- A steel strap holds an 11 kg battery down in a mobile robot. This part fills the gap between them, takes up tolerances and keeps the pack from rattling.
- Datum: the middle of the pack's top face, 156 x 300 mm, with edges rounded to 5 mm.
- Strap: 60 mm wide and 2 mm thick, along the 300 mm. Its flat underside lies 5.5 mm above the datum, and its legs go down 150.5 mm to either side.
- Two battery poles, 16 mm across, stand 60 mm from the strap's centre line.
- Van knocks of 3 g lift the pack with 216 N, after its own weight.
- It must stay on the pack when the strap comes off.
- 20 a year.

The gap is 5.5 mm, and the pad must press at all times, so it has to be thicker than the gap and soft. I cut it from 8 mm foam sheet. Closing the strap squeezes it by 2.5 mm, about a third, which leaves travel for a pack that is a little high or low.

It measures 50 x 260 mm. That is 5 mm inside the strap's edges on each side, so no foam shows or gets pinched, and it ends 20 mm short of the pack's ends, clear of the strap's bends. On 13,000 mm² the 216 N ask for 17 kPa. The strap in the brief is too limp to press that hard: spread over the pad's 260 mm in the middle of its span of 303 mm, 216 N bow the 2 mm sheet by 2.2 mm even with its ends clamped, and by 10.6 mm with them free to turn. That leaves the middle of the pad 0.3 mm of squeeze at best, and the pack lifts in a van knock. So I ask the strap's designer for 4 mm sheet, with its inner faces where they are and its two M6 screws 16 mm long instead of 12. The strap grows outward by 2 mm, so the two sensor cables that pass close to its top and its right leg have to move out as far. Only the tongue that hooks into the tray on the right must thicken downward: its top already touches the upper edge of its slot, which is 5 mm high and so still takes it. Its span is then 305 mm and it bows by 1.4 mm at most, so I choose a grade of foam that gives at least 17 kPa at the 1.1 mm of squeeze that are left. The pad keeps its 8 mm, but it holds the pack down in a van knock only under the 4 mm strap.

The corners are rounded to 5 mm so that they don't peel. The pad is bonded to the pack and comes out with it.

The part in CadQuery (millimetres):

```python
"""Battery pad."""

import cadquery as cq

BATTERY_W = 300
STRAP_W = 60
PAD_T = 8  # foam that gives at least 17 kPa at 1.1 mm of squeeze

result = (
    cq.Workplane("XY")
    .box(STRAP_W - 10, BATTERY_W - 40, PAD_T, centered=(True, True, False))
    .edges("|Z")
    .fillet(5)
)
```
